Please design the right-hand grip bar of a floor grinder's handle. The origin is the middle of the handle's hinge; x is to the right, y forward, z up.

The bar starts beside an upright hinge plate, whose outer face is at x = 38.5 and which reaches 200 mm back. It then follows the underside of a deck that slopes down to the rear at 12 degrees, 4 mm below the hinge's axis. The deck ends 380 mm back, where it is 188 mm wide to each side.

The hand holds the bar at x = 253, on a straight at 52 degrees to the level that ends near y = -727, z = -456. A 28 mm cross bar meets this straight near its top, and at least 150 mm must stay free below it.

The load is 900 N at the end, in any direction. It lives outdoors and gets dropped. Quantity: 120 a year.

From the deck's rear edge to the end of the grip it is 518 mm, so 900 N bends the bar with 466 N m. A 34 × 4 mm tube has a section modulus of 2,539 mm³ and sees 184 MPa, about half the yield of S355. The diameter still suits a hand.

One continuous tube avoids a joint in the loaded stretch. It runs along the hinge plate, turns outwards under the deck, drops away behind it and turns into the grip. That takes three bends of some 24 to 28 degrees. All have a 70 mm radius, about twice the tube's diameter, so one bending die does the lot and the wall doesn't collapse.

The straight is 240 mm long after the last bend, and about 209 mm stays free below the cross bar. The bar is powder-coated after it has been welded to the deck and the hinge plate.

The model, in OpenSCAD:

```openscad
// Right handle bar.

$fn = 144;

PLATE_T = 8;
DECK_SLOPE = 12;
POST = [60, 4];
CHEEK_X = POST[0] / 2 + 0.5;
DECK_T = 4;
HANDLE_D = 34;
HANDLE_WALL = 4;
HANDLE_BEND = 70;
GRIP_X = 253;
HANDLE_UNDER = [
    [CHEEK_X + PLATE_T + HANDLE_D / 2, -84],
    [CHEEK_X + PLATE_T + HANDLE_D / 2, -190],
    [165, -420]
];  // along the cheek, then out under the deck
KNEE = [-570, -255];
GRIP_SLOPE = 52;
GRIP_LENGTH = 255;

function polar(r, angle) = r * [cos(angle), sin(angle)];
function unit(v) = v / norm(v);

// The stations [point, direction] of a bend of radius r at the corner here.
function bend(before, here, after, r) =
    let (
        a = unit(here - before),
        b = unit(after - here),
        turn = acos(a * b),
        inward = unit(b - a * cos(turn)),
        start = here - a * r * tan(turn / 2),
        steps = ceil(turn * $fn / 360)
    )
    [for (i = [0:steps])
        let (t = turn * i / steps)
        [start + r * (sin(t) * a + (1 - cos(t)) * inward),
         cos(t) * a + sin(t) * inward]];

// Turns v, square to direction a, along with the bend from a to b.
function carry(v, a, b) = v - (a + b) * (v * b) / (1 + a * b);

module bent_tube(d, wall, points, r) {
    last = len(points) - 1;
    stations = [
        [points[0], unit(points[1] - points[0])],
        for (i = [1:last - 1])
            each bend(points[i - 1], points[i], points[i + 1], r),
        [points[last], unit(points[last] - points[last - 1])]
    ];
    count = len(stations);
    normals = [
        for (i = 0, u = unit(cross(stations[0][1], [0, 0, 1]));
             i < count;
             u = i + 1 < count ? carry(u, stations[i][1], stations[i + 1][1]) : u,
             i = i + 1)
            u
    ];

    // Rings run out along the outside and back through the bore.
    rings = [
        for (i = [0:count - 1]) [i, d / 2],
        for (i = [count - 1:-1:0]) [i, d / 2 - wall]
    ];
    skin = [
        for (ring = rings)
            let (
                s = stations[ring[0]],
                u = normals[ring[0]],
                v = cross(s[1], u)
            )
            for (j = [0:$fn - 1])
                let (p = polar(ring[1], j * 360 / $fn))
                s[0] + p[0] * u + p[1] * v
    ];
    faces = [
        for (k = [0:len(rings) - 1], j = [0:$fn - 1])
            let (
                here = k * $fn,
                next = (k + 1) % len(rings) * $fn,
                j2 = (j + 1) % $fn
            )
            [here + j, next + j, next + j2, here + j2]
    ];
    polyhedron(skin, faces, convexity = 8);
}

// The point [y, z] that lies length from start, at slope degrees from +y.
function along_slope(start, slope, length) = start + polar(length, slope);

// The corners of the handle bar's centre line, measured from the hinge.
function handle_path() = [
    for (p = HANDLE_UNDER)
        concat(p[0], along_slope(polar(p[1], DECK_SLOPE), DECK_SLOPE - 90, DECK_T + HANDLE_D / 2)),
    concat(GRIP_X, KNEE),
    concat(GRIP_X, along_slope(KNEE, GRIP_SLOPE, -GRIP_LENGTH))
];

bent_tube(HANDLE_D, HANDLE_WALL, handle_path(), HANDLE_BEND);
```
